A robot's roll axis must turn without play. Its output wheel drives through a 14-tooth pinion, module 1, shifted out by 0.4, at 69.5 mm centres. We want a second, sprung set of 125 teeth beside the wheel's own, pressing on the pinion's other flanks.

The datum is the wheel's axis and side face. The wheel's hub, 79.96 mm in diameter, projects there, and a retaining ring faces it at 4.1 mm. In the wheel are three pockets, 120° apart. The spring in each lies along a tangent line 49 mm from the axis. Wound, it ends 11 mm past the tangent point and pushes with 70 N. An unhardened 6 mm pin, carried by your part, is its abutment. For assembly a 4 mm pin locks wheel and part together, 49 mm from the axis and opposite the first pocket.

It runs in grease and shifts by hundredths of a millimetre. 1,500 a year.

Three springs of 70 N at 49 mm give 10 N m. At the pitch radius of 62.5 mm that is only 165 N on the teeth. Any greater load pushes the springs back and passes to the main wheel. A flat ring 4 mm thick is therefore enough, and its teeth need no hardening beyond the tempered 42CrMo4.

The 125 teeth are shifted in by 0.4 to suit the pinion, which gives 126.2 mm over the tips. The 80 mm bore turns on the hub with 0.04 mm of play, and the retaining ring leaves 0.1 mm endways, so the ring moves freely but cannot tilt far.

The pin holes are 6 mm, reamed for a press. They lie 14 mm along each spring's line, its end plus the pin's radius, and about 7 mm of metal remains outside them below the teeth. One 4 mm hole takes the locking pin. The blank is turned from tube and drilled. It is then hobbed together with its wheel, turned against the 4 mm pin the way the springs will push it, so that the pin later holds both sets of teeth in line. The two stay a pair.

The part in CadQuery (millimetres):

```python
"""Scissor ring."""

import math
import cadquery as cq

MODULE, WHEEL, SHIFT, BACKLASH = 1, 125, -0.4, 0.08 / 2  # the wheel is shifted in and has half the backlash
WHEEL_PIN = 4
SCISSOR_T = 4
WHEEL_HUB = 80
SPRING_R, SPRING_COUNT, SPRING_SLOT, SPRING_PIN = 49, 3, 8, 6
SPRING_L = 19
LEAD_IN = 0.5
TIP_EDGE = 0.2
PRESSURE = math.radians(20)


def polar(r, angle):
    return r * math.cos(math.radians(angle)), r * math.sin(math.radians(angle))


def half_tooth(module, teeth, shift, backlash, radius):
    """Half the angle that an involute tooth fills at a radius, in radians."""
    r = module * teeth / 2
    roll = math.acos(min(r * math.cos(PRESSURE) / radius, 1))
    return (module * (math.pi / 2 + 2 * shift * math.tan(PRESSURE)) - backlash) / (2 * r) + math.tan(PRESSURE) - PRESSURE - math.tan(roll) + roll


def gear_outline(module, teeth, shift, backlash):
    """Involute teeth, one of them on x."""
    r = module * teeth / 2
    root, tip = r + module * (shift - 1.25), r + module * (shift + 1)
    radii = (root, (root + tip) / 2, tip)
    flank = [(q, math.degrees(half_tooth(module, teeth, shift, backlash, q))) for q in radii]
    outline = cq.Workplane("XY").moveTo(*polar(root, -flank[0][1]))
    for k in range(teeth):
        a = 360 * k / teeth
        rising, falling = ([polar(q, a + side * half) for q, half in flank] for side in (-1, 1))
        if k:
            outline = outline.lineTo(*rising[0])
        outline = (
            outline.threePointArc(rising[1], rising[2])
            .threePointArc(polar(tip, a), falling[2])
            .threePointArc(falling[1], falling[0])
        )
    return outline.close()


# The ring's bore and the broken edges of the tooth tips; its rim stands clear of the teeth
tip_r = MODULE * (WHEEL + 2 + 2 * SHIFT) / 2
face_r, bore_r = tip_r - TIP_EDGE, WHEEL_HUB / 2
blank = (
    cq.Workplane("XZ")
    .polyline([
        (bore_r + LEAD_IN, 0),
        (face_r, 0),
        (face_r + SCISSOR_T / 2, SCISSOR_T / 2),
        (face_r, SCISSOR_T),
        (bore_r + LEAD_IN, SCISSOR_T),
        (bore_r, SCISSOR_T - LEAD_IN),
        (bore_r, LEAD_IN),
    ])
    .close()
    .revolve(360, (0, 0), (0, 1))
)

gear = gear_outline(MODULE, WHEEL, SHIFT, BACKLASH).extrude(SCISSOR_T).intersect(blank)

# Spring pins
pin_y = -SPRING_SLOT + SPRING_L + SPRING_PIN / 2
pins = (
    cq.Workplane("XY")
    .polarArray(math.hypot(SPRING_R, pin_y), math.degrees(math.atan2(pin_y, SPRING_R)), 360, SPRING_COUNT)
    .circle(SPRING_PIN / 2)
    .extrude(SCISSOR_T)
)

# A pin through wheel and ring keeps their teeth in line until they are in mesh
setting_pin = cq.Workplane("XY").center(-SPRING_R, 0).circle(WHEEL_PIN / 2).extrude(SCISSOR_T)

result = gear.cut(pins).cut(setting_pin)
```
